- An M4 tie rod passes through a drone's landing leg and is tightened by a nut on the outside. This part lets the nut pull on the leg without denting it.
- Leg: aluminium tube, 18 × 1.2 mm, leaning 2.9° from square to the rod.
- The rod ends 19.9 mm from the leg's axis. The lock nut is 7 mm across flats and 5 mm high, and must be fully on the rod.
- At one of the four places a 1.5 mm lamp lug also lies under the nut.
- The nut is tightened to 1 N m.
- Needed: 800 a year, for outdoor use in spray and mud.

A nut straight on the tube would touch it along a short line and dent the 1.2 mm wall. The cap turns that line into a seat: a 16 mm round with an 18 mm saddle in one end, milled at 2.9° so that its outer face is square to the rod.

The rod sets the height. From 19.9 mm I take 5 for the nut and 1.5 for the lug, which leaves 13.4 mm from the leg's axis; the face lies at 13 mm. That is 4 mm of metal over the crown of the tube. The saddle's lips reach 3.5 mm down the sides and keep the cap from turning.

One newton metre on M4 gives about 1.25 kN, or 55 MPa under the nut, which 6061-T6 bears. The hole is 4.5 mm. It is turned from bar.

The part in CadQuery (millimetres):

```python
"""Rung cap."""

import math
import cadquery as cq

CLEAR = {3: 3.4, 4: 4.5, 5: 5.5}
LEAD_IN = 0.5
LEG_D = 18
LEG_LEAN = 14
HOOP_TILT = 3
RUNG_EAR = 5.5
RUNG_CAP_D = 16
RUNG_CAP_TOP = 13


def sin(degrees):
    return math.sin(math.radians(degrees))


def cos(degrees):
    return math.cos(math.radians(degrees))


SPLAY = math.degrees(math.asin(cos(LEG_LEAN) * sin(HOOP_TILT)))  # the leg's lean from square to the rod
SPLAYED = (cos(SPLAY), 0, -sin(SPLAY))  # along the leg that the cap sits on

leg = (
    cq.Workplane(cq.Plane(origin=(0, 0, 0), xDir=(0, 1, 0), normal=SPLAYED))
    .circle(LEG_D / 2)
    .extrude(RUNG_CAP_D, both=True)
)

cap = (
    cq.Workplane("XY", origin=(0, 0, RUNG_EAR))
    .circle(RUNG_CAP_D / 2)
    .extrude(RUNG_CAP_TOP - RUNG_EAR)
    .faces(">Z")
    .edges()
    .chamfer(LEAD_IN)
    .faces(">Z")
    .workplane(origin=(0, 0, RUNG_CAP_TOP))
    .hole(CLEAR[4])
    .cut(leg)
)

result = cap
```
